The first axis of a welding robot ends its travel when a steel striker on the turning part meets a fixed steel nose. We need a pad for each flank of that nose, to soften the first touch.

- Nose: 12 mm thick and 39 mm high. Its flanks are flat from about 129 to 144 mm from the axis.
- Striker: its flat flank spans radii of 132 to 150 mm, and its lower end passes 27 mm above the nose's foot.
- Beyond the flat, each flank of the nose slopes outward. The striker's outer corner lands on this slope while its flank is still about 2 mm from the flat.
- At the end of normal travel the striker is still nearly 14 mm from the bare flank. It must not touch the pad there.
- The drive can press with 9.4 kN. The steel nose is strong enough for that.
- Grease and welding dust are about.

600 a year.

The striker covers only the top 12 mm of the nose, so the pad sits high: 22 mm tall, from 16 to 38 mm above the foot. It is 16 mm long, about the length of the flat flank.

At 8 mm thick it leaves nearly 6 mm of air at the end of normal travel. Rubber cannot hold the drive's full push: 9.4 kN on at most 12 x 11 mm is 71 MPa. The pad takes the first touch and squashes, to about 2 mm at its tightest. Then the striker's corner lands on the steel slope beyond the pad, which carries the rest. A squeeze of nearly three quarters can tear the rubber or its glue, so the pad must be looked at after each hard stop, and changed if it is torn or loose.

NBR stands the grease. The pad is a plain block with 2 mm corners, so a simple knife die cuts it from 8 mm sheet. One shape serves both flanks, and glue holds it, since a screw head would be struck.

CAD program (FreeCAD, mm):

```python
"""J1 stop pad, drawn lying flat: -x is the distance from the axis, y the height above the nose's foot, and z the thickness."""

import FreeCAD as App
import Part
from FreeCAD import Vector

STOP_HEIGHT = 39
STOP_PAD_T = 8

u0, u1, v0, v1, r = -144, -128, 16, STOP_HEIGHT - 1, 2
pad = Part.makeBox(u1 - u0, v1 - v0, STOP_PAD_T, Vector(u0, v0, 0))
corners = [e for e in pad.Edges if abs(e.CenterOfMass.z - STOP_PAD_T / 2) < 1e-6]

result = pad.makeFillet(r, corners)
Part.show(result)
```
